- Rear half of a split clamp that holds a router's spindle on its vertical slide. Two identical ones sit one above the other, at a pitch of 84 mm.
- Datum: spindle axis, seen from the front.
- Spindle: body 80 across, up to 6 kg.
- Slide: flat face 50 behind the axis, 140 wide, with M5 threads at ±64.5. At the lower clamp a 5 mm pin stands 6 out of it, 20 left of the axis.
- Front half: 120 wide, with M6 screws at ±53.5 that reach 15 mm behind the axis. It must pull up on the spindle before the halves meet.
- With the M5 screws slack, the clamped spindle must swing 0.2° each way about the pin.
- Load: 100 N at the cutter, 156 below the lower clamp's middle.
- 40 a year.

The lower clamp takes the most: 100 × (156 + 84)/84 = 286 N. That is little for a block milled from 25 mm 6061-T6 plate, so access and adjustment decide the shape.

The 80 mm bore leaves 10 mm of metal toward the slide. The saddle stops 1 mm behind the axis, so a gap remains for the cap to pull up. Its blind M6 threads are 16 deep.

The saddle is held by feet 10 thick that reach out to the slide's full 140 mm. Their screws stay reachable from the front with the spindle clamped. In front of the feet the body narrows from 120 to 112, which frees the screw heads. The 5.8 mm foot holes give each M5 screw 0.4 mm to move; about 119 mm from the pin, that is 0.2°.

The pin's socket, 8 mm deep, keeps over 4 mm of metal before the bore because it lies 20 mm off the middle. On the centre line about 1 mm would remain.

CAD program (FreeCAD, mm):

```python
"""Clamp saddle."""

import math
import FreeCAD as App
import Part
from FreeCAD import Vector

EDGE_R = 2  # upright corners of the plates
LEAD_IN = 0.5
PITCH = {3: 0.5, 4: 0.7, 5: 0.8, 6: 1, 8: 1.25, 10: 1.5, 12: 1.75}
DOWEL_D, DOWEL_L, DOWEL_IN, DOWEL_PILOT = 5, 16, 10, 4.8  # ISO 8734; pressed 10 deep into the slide, its free end locates the saddle
BODY_W = 140
CLAMP_T = 25
CLAMP_W, CLAMP_OUT, CLAMP_GAP = 120, 50, 2
CAP_SCREWS = 107
SADDLE_SCREWS, SADDLE_HOLE, SADDLE_FOOT, SADDLE_WAIST, SADDLE_RELIEF, PIVOT_X = 129, 5.8, 10, 112, 14, -20
SPINDLE_D = 80
SIDES = (1, -1)
# way: the face's outward direction
BACK = Vector(0, 1, 0)
FRONT = Vector(0, -1, 0)
UP = Vector(0, 0, 1)


def plain(d, depth, point, way):
    return [Part.makeCylinder(d / 2, depth, point, way * -1)]


def blind(m, thread, point, way):
    """Blind thread, drilled three pitches deeper."""
    pitch = PITCH[m]
    d = round(m - pitch + 0.01, 1)
    return plain(d, thread + 3 * pitch, point, way) + plain(m, thread, point, way)


def seat(d, depth, point, way):
    """Hole with a lead-in at both ends; the large ones are bored to H7."""
    inward = way * -1
    return plain(d, depth, point, way) + [
        Part.makeCone(d / 2 + LEAD_IN, d / 2, LEAD_IN, point, inward),
        Part.makeCone(d / 2 + LEAD_IN, d / 2, LEAD_IN, point + inward * depth, way),
    ]


def reamed(depth, point, way, beyond=1):
    """Blind H7 hole for a dowel, with a lead-in. Its pilot is drilled deeper by `beyond`."""
    cone = DOWEL_D + 0.8
    return plain(DOWEL_PILOT, depth + beyond, point, way) + plain(DOWEL_D, depth, point, way) + [
        Part.makeCone(cone / 2, DOWEL_PILOT / 2, (cone - DOWEL_PILOT) / 2, point, way * -1),
    ]


DOWEL_SOCKET = DOWEL_L - DOWEL_IN + 2


def outline(corners):
    """A face through corners (x, y, radius), listed anticlockwise."""
    points = [Vector(x, y, 0) for x, y, r in corners]
    arcs = []
    for i, (x, y, radius) in enumerate(corners):
        corner = points[i]
        back = (points[i - 1] - corner).normalize()
        ahead = (points[(i + 1) % len(points)] - corner).normalize()
        half = back.getAngle(ahead) / 2
        middle = (back + ahead).normalize()
        reach = radius / math.tan(half)
        arcs.append((corner + back * reach,
                     corner + middle * (radius / math.sin(half) - radius),
                     corner + ahead * reach))
    edges = []
    for i, (start, middle, end) in enumerate(arcs):
        edges.append(Part.LineSegment(arcs[i - 1][2], start).toShape())
        edges.append(Part.Arc(start, middle, end).toShape())
    return Part.Face(Part.Wire(edges))


def symmetric(right):
    """A whole outline from its right half, listed upward."""
    return right + [(-x, y, r) for x, y, r in reversed(right)]


CLAMP_INSIDE_R, SADDLE_STEP = 3.5, CLAMP_OUT - SADDLE_FOOT
SADDLE_OUTLINE = symmetric([(CLAMP_W / 2, CLAMP_GAP / 2, EDGE_R), (CLAMP_W / 2, SADDLE_STEP - SADDLE_RELIEF, EDGE_R),
                            (SADDLE_WAIST / 2, SADDLE_STEP - SADDLE_RELIEF + (CLAMP_W - SADDLE_WAIST) / 2, CLAMP_INSIDE_R), (SADDLE_WAIST / 2, SADDLE_STEP, CLAMP_INSIDE_R),
                            (BODY_W / 2, SADDLE_STEP, 1), (BODY_W / 2, CLAMP_OUT, 1)])

holes = []
for k in SIDES:
    holes += plain(SADDLE_HOLE, SADDLE_FOOT, Vector(k * SADDLE_SCREWS / 2, CLAMP_OUT, CLAMP_T / 2), BACK)  # ISO 273, coarse
holes += reamed(DOWEL_SOCKET, Vector(PIVOT_X, CLAMP_OUT, CLAMP_T / 2), BACK)
# Threads are plain, at their major diameter.
for k in SIDES:
    holes += blind(6, 16, Vector(k * CAP_SCREWS / 2, CLAMP_GAP / 2, CLAMP_T / 2), FRONT)
holes += seat(SPINDLE_D, CLAMP_T, Vector(0, 0, CLAMP_T), UP)

saddle = outline(SADDLE_OUTLINE).extrude(Vector(0, 0, CLAMP_T))
for hole in holes:
    saddle = saddle.cut(hole)

result = saddle.removeSplitter()
Part.show(result)
```
